Lower body of a small four-wheel robot; it holds four gearmotors. Datum: middle of its underside, x along travel, z up.

- Gearmotors: flat cases, 23 mm high and 14 mm thick, edges rounded to 0.6 mm, with outer faces at y = ±47.5. Behind them stand the motors, between x = ±14 and ±37, and a 5.4 mm shaft end on each axle. Axles at x = ±50, z = 15.6. Each case has M2.5 through holes at x = ±58.5, z = 7.1 and 24.1, and a 4 mm peg, 2 mm long, at x = ±38, z = 15.6.
- A 5.4 mm shaft, already fitted, stands 10 mm out of each case. An 8.6 mm wheel hub comes within 1 mm of the case.
- Tyres begin at y = ±52.5.
- Deck: underside at z = 27.5, on M3 posts at x = ±59, y = ±21.4.
- Customers fix accessories to floor and walls with M3 screws.
- Loads: 9 kg on the deck, and 0.24 N m from each stalled drive.
- Indoor use; 6,000 a year.

One folded sheet can be floor, walls and motor mounts at once. I use 2.5 mm 5052-H32, which bends at a radius of one thickness, and pierce, lance and fold it in a progressive die.

Each case lies against a side wall. Two tabs lanced from the floor back it, 14.3 mm from the wall in bare metal. With 0.05 mm of powder on each face, 0.2 mm of play remains. The larger tab takes the lower screw. That hole's edge is only 0.7 mm above the bend and would distort if pierced flat, so it is drilled after folding, through wall and tab.

The larger tab ends at x = ±61.4, 2.6 mm from the end wall's bend. Without a relief there, the side of its own bend would stay joined to the floor and tear in folding; a 2 mm relief beside it would leave only 0.6 mm of floor. So I notch the tab's bend itself, 2 mm wide, from x = ±59.4 to ±61.4. The notch starts in the floor 1.3 mm before the bend and stops where the bend ends, 0.9 mm from the screw hole.

The tabs are 10.7 mm high, so a case goes in 6.9 mm high and then drops. The 15 mm hub hole therefore runs up into a narrower peak for the shaft, with 1.8 mm of metal left above it. The peg has an upright slot.

The walls stop at 27.2 mm, so the deck clamps the posts and not the walls. The wall slots keep a thickness from the bend.

CAD program (build123d, mm):

```python
"""Tray."""

import math
from build123d import *

WHEELBASE = 100
CORNERS = {"front left": (1, 1), "front right": (1, -1), "rear right": (-1, -1), "rear left": (-1, 1)}
BODY_L = 138
BODY_W = 100
SHEET = 2.5
INSIDE_H = 25  # set by the standoffs
DECK_GAP = 0.3  # over the walls, so that the screws clamp the standoffs
BEND_R = 2.5  # one sheet thickness
WALL_CORNER_R = 1
SIDE_WALL_L = 124
AXLE_RISE = 0.6  # above the middle of the body, so that the lower nut clears the bend
FOLD = SHEET + BEND_R
TRAY_H = SHEET + INSIDE_H - DECK_GAP
FLOOR_X = BODY_L / 2 - FOLD  # where the bends begin
FLOOR_Y = BODY_W / 2 - FOLD
AXLE_H = SHEET + INSIDE_H / 2 + AXLE_RISE
M3_HOLE = 3.2  # clearance for M3, also the width of the slots
SMALL_HOLE = 2.5
LARGE_HOLE = 8
SLOT_L = 13.2
BANK_X = (11.7, 27.6)
BANK_Y = 16.1
BANK_ROWS = 5
FLOOR_BANK_PITCH = 6.15  # keeps the last row a thickness from the bend
CROSS_SLOT_SHORT = 4.9  # of the last row
SERVO_X, SERVO_L, SERVO_W = 14.5, 41, 21
SERVO_HOLES = (48, 10)
SERVO_NOTCH = (2, 6)  # for the ribs on its lugs
HOLDER_X, HOLDER_Y, HOLDER_HOLE = (-16, -63), 5, 3.5  # for the five-cell holder; the floor has the first pair
TRIO = ((-49.7, 5.5), (-29, 5.5), (-39.3, -5))
TRIO_RING_R, TRIO_RING_HOLE = 7, 3
ROSETTE_X = 51.2
ROSETTE_R, ROSETTE_SLOT_W = (5.5, 10.2), 2.8  # inner and outer end of its slots
STANDOFF_X, STANDOFF_Y, STANDOFF_HOLE = 59, 21.4, 3.4
SMALL_HOLE_X = (37.4, 53.1)
FLOOR_SMALL_HOLE_Y = 24  # a thickness from the tabs' bends
EDGE_HOLE_X = 45.2  # in line with the last row
FLOOR_SLOT_AT, FLOOR_SLOT_L = (42.3, 16.5), 5.5
WALL_MID, WALL_ROW = 16.2, 7
WALL_ROSETTE_REACH = 8.6
SIDE_SLOT_X, SIDE_SLOT_L = 23, 21
END_SLOT_Y = (20, 39.6)
END_HOLE_Y, END_HOLE = 21, 3
HUB_HOLE = 15
SHAFT_WAY = 5.8  # peak of the hub hole, where the shaft passes while the gearmotor is lifted over the tabs
PEG_SLOT_W, PEG_NECK_W = 4.4, 3
M25_HOLE = 2.8  # clearance for M2.5
TAB_H = SHEET + 8.2
TABS = ((50, 61.4, 2.5), (37.6, 41.6, 0.8))  # from x, to x, chamfer: the one that is screwed, the one that backs the case
COAT = 0.05  # of powder, on each face
TAB_CLEAR = 0.2  # once wall and tab are coated: the case drops in between them by hand, and the long screw draws the tab up to it
TAB_PLAY = TAB_CLEAR + 2 * COAT  # in bare metal
LIFT_PLAY = 0.3  # over the tabs, as the gearmotor goes in
RELIEF, RELIEF_W = 1.3, 2  # past the start of a bend, and across
MODULE = 0.5
STAGES = ((9, 36, 0.4), (12, 36, 0.3), (16, 32, 0.1), (16, 32, 0.1))
PIN_X = MODULE * sum(STAGES[1][:2]) / 2
CASE_W = 23
CASE_T = 14
MOUNT_X = -8.5
MOUNT_Y = 8.5
CASE_Y = BODY_W / 2 - SHEET
TAB_ROOT_Y = CASE_Y - CASE_T - TAB_PLAY - FOLD
K_FACTOR = 0.38
BEND_ALLOWANCE = math.pi / 2 * (BEND_R + K_FACTOR * SHEET)
TAB_LIFT = TAB_H - (AXLE_H - CASE_W / 2) + LIFT_PLAY


def quarters(*points):
    """Each point in all four quarters."""
    return [(sx * x, sy * y) for x, y in points for sx, sy in CORNERS.values()]


def rosette(y_reach=ROSETTE_R[1]):
    """A large hole with four short slots round it."""
    with BuildSketch() as holes:
        Circle(LARGE_HOLE / 2)
        for angle, reach in ((0, ROSETTE_R[1]), (90, y_reach)):
            with PolarLocations((ROSETTE_R[0] + reach) / 2, 2, start_angle=angle):
                SlotOverall(reach - ROSETTE_R[0], ROSETTE_SLOT_W)
    return holes.sketch


def accessory_pattern(pitch, small_y, holder_x):
    """The openings that deck and floor have in common."""
    rows = [BANK_Y + k * pitch for k in range(BANK_ROWS)]
    banks = [at for at in quarters(*[(x, y) for x in BANK_X for y in rows]) if (at[0], abs(at[1])) != (-BANK_X[1], BANK_Y)]
    with BuildSketch() as holes:
        with Locations(*banks):
            SlotOverall(SLOT_L, M3_HOLE)
        for side in (1, -1):
            SlotCenterPoint((0, side * (BANK_Y + rows[-1] - CROSS_SLOT_SHORT) / 2), (0, side * BANK_Y), M3_HOLE)
        with Locations((0, rows[-1]), (0, -rows[-1]), *quarters((EDGE_HOLE_X, rows[-1]))):
            Circle(M3_HOLE / 2)
        with Locations(*quarters((STANDOFF_X, STANDOFF_Y))):
            Circle(STANDOFF_HOLE / 2)
        with Locations(*quarters(*[(x, small_y) for x in SMALL_HOLE_X])):
            Circle(SMALL_HOLE / 2)
        with Locations((SERVO_X, 0)):
            RectangleRounded(SERVO_L, SERVO_W, 0.5)
            RectangleRounded(SERVO_L + 2 * SERVO_NOTCH[0], SERVO_NOTCH[1], 1)
            with GridLocations(*SERVO_HOLES, 2, 2):
                Circle(M3_HOLE / 2)
        with Locations(*[(x, side * HOLDER_Y) for x in holder_x for side in (1, -1)]):
            Circle(HOLDER_HOLE / 2)
        with Locations(*TRIO):
            Circle(LARGE_HOLE / 2)
            with PolarLocations(TRIO_RING_R, 4):
                Circle(TRIO_RING_HOLE / 2)
        with Locations((ROSETTE_X, 0)):
            add(rosette())
    return holes.sketch


def wall_blank(length):
    """The straight part of a wall; y is the height above the tray's underside."""
    with BuildSketch() as wall:
        with Locations((0, FOLD)):
            Rectangle(length, TRAY_H - FOLD, align=(Align.CENTER, Align.MIN))
        fillet(wall.vertices().group_by(Axis.Y)[-1], WALL_CORNER_R)
        with Locations((0, WALL_MID)):
            add(rosette(WALL_ROSETTE_REACH), mode=Mode.SUBTRACT)
    return wall.sketch


def side_wall():
    with BuildSketch() as keyhole:  # for hub, shaft and locating peg
        Circle(HUB_HOLE / 2)
        with Locations((0, TAB_LIFT)):
            Circle(SHAFT_WAY / 2)
        lean = math.asin((HUB_HOLE - SHAFT_WAY) / 2 / TAB_LIFT)
        flank = [(d / 2 * math.cos(lean), z + d / 2 * math.sin(lean)) for d, z in ((HUB_HOLE, 0), (SHAFT_WAY, TAB_LIFT))]
        Polygon(*flank, *[(-x, z) for x, z in flank[::-1]], align=None)
        SlotCenterPoint((-PIN_X, TAB_LIFT / 2), (-PIN_X, 0), PEG_SLOT_W)
        with Locations((0, PEG_NECK_W / 2 - 1)):
            Rectangle(PIN_X, PEG_NECK_W, align=(Align.MAX, Align.CENTER))
        with Locations((-MOUNT_X, MOUNT_Y), (-MOUNT_X, -MOUNT_Y)):
            Circle(M25_HOLE / 2)
    front = Pos(WHEELBASE / 2, AXLE_H) * keyhole.sketch
    with BuildSketch() as wall:
        add(wall_blank(SIDE_WALL_L))
        with Locations((0, WALL_MID)), GridLocations(2 * SIDE_SLOT_X, WALL_ROW, 2, 3):
            SlotOverall(SIDE_SLOT_L, M3_HOLE, mode=Mode.SUBTRACT)
        add(front, mode=Mode.SUBTRACT)
        mirror(front, Plane.YZ, mode=Mode.SUBTRACT)
    return wall.sketch


def end_wall():
    with BuildSketch() as wall:
        add(wall_blank(BODY_W))
        with Locations((0, WALL_MID)):
            with GridLocations(2 * END_SLOT_Y[0], 2 * WALL_ROW, 2, 2):
                SlotOverall(SLOT_L, M3_HOLE, mode=Mode.SUBTRACT)
            with GridLocations(2 * END_SLOT_Y[1], WALL_ROW, 2, 3):
                SlotOverall(SLOT_L, M3_HOLE, mode=Mode.SUBTRACT)
            with GridLocations(2 * END_HOLE_Y, 0, 2, 1):
                Circle(END_HOLE / 2, mode=Mode.SUBTRACT)
    return wall.sketch


def tab_blanks(foot=FOLD):
    """The two tabs of each corner on one side; y is the height above the tray's underside."""
    with BuildSketch() as tabs:
        for x0, x1, cut in TABS:
            Polygon((x0, foot), (x1, foot), (x1, TAB_H - cut), (x1 - cut, TAB_H), (x0 + cut, TAB_H), (x0, TAB_H - cut), align=None)
        mirror(about=Plane.YZ)
    return tabs.sketch


def tab_windows():
    """Where the tabs of one side are lanced from the floor."""
    return Pos(0, TAB_ROOT_Y + BEND_ALLOWANCE - FOLD) * tab_blanks(FOLD - BEND_ALLOWANCE)


def motor_tabs():
    with BuildSketch() as tabs:
        add(tab_blanks())
        with Locations((0, AXLE_H - MOUNT_Y)), GridLocations(WHEELBASE - 2 * MOUNT_X, 0, 2, 1):
            Circle(M25_HOLE / 2, mode=Mode.SUBTRACT)
    return tabs.sketch


def floor_outline():
    corner_gap = FLOOR_X - SIDE_WALL_L / 2
    beside_tabs = [x for x0, x1, _ in TABS for x in (x0 - RELIEF_W / 2, x1 + RELIEF_W / 2) if x < FLOOR_X - SHEET]
    with BuildSketch() as floor:
        Rectangle(2 * FLOOR_X, 2 * FLOOR_Y)
        add(accessory_pattern(FLOOR_BANK_PITCH, FLOOR_SMALL_HOLE_Y, HOLDER_X[:1]), mode=Mode.SUBTRACT)
        with Locations(*quarters(FLOOR_SLOT_AT)):
            SlotOverall(FLOOR_SLOT_L, M3_HOLE, mode=Mode.SUBTRACT)
        with Locations(*quarters(*[(x, TAB_ROOT_Y + BEND_ALLOWANCE / 2) for x in beside_tabs])):
            Rectangle(RELIEF_W, BEND_ALLOWANCE + 2 * RELIEF, mode=Mode.SUBTRACT)
        with Locations(*quarters((FLOOR_X - corner_gap / 2, FLOOR_Y))):
            SlotOverall(2 * RELIEF, corner_gap, rotation=90, mode=Mode.SUBTRACT)
    return floor.sketch


def flange(leg):
    """A leg on its quarter bend, which begins at y = 0 and runs along x."""
    with BuildPart() as folded:
        extrude(Plane.XZ.offset(-BEND_R - SHEET / 2) * leg, SHEET / 2, both=True)
        revolve(folded.faces().group_by(Axis.Z)[0], Axis((0, 0, FOLD), (-1, 0, 0)), 90)
    return folded.part


def tray_flanges():
    """Leg, start of the bend and direction of each pair of opposite flanges, in the order of bending."""
    return (motor_tabs(), TAB_ROOT_Y, 0), (side_wall(), FLOOR_Y, 0), (end_wall(), FLOOR_X, 90)


flanges = [Rot(0, 0, turn) * Pos(0, start) * flange(leg) for leg, start, turn in tray_flanges()]
windows = extrude(tab_windows(), SHEET, dir=(0, 0, 1))
with BuildPart() as tray:
    extrude(floor_outline(), SHEET)
    with PolarLocations(0, 2):
        add(windows, mode=Mode.SUBTRACT)
        add(flanges)
    # The larger tab's outer relief is cut from its bend, since the end wall's bend is too near for one beside it
    with Locations(*quarters((TABS[0][1] - RELIEF_W / 2, TAB_ROOT_Y + FOLD / 2))):
        Box(RELIEF_W, FOLD + 2 * RELIEF, 2 * FOLD, mode=Mode.SUBTRACT)

result = tray.part
```
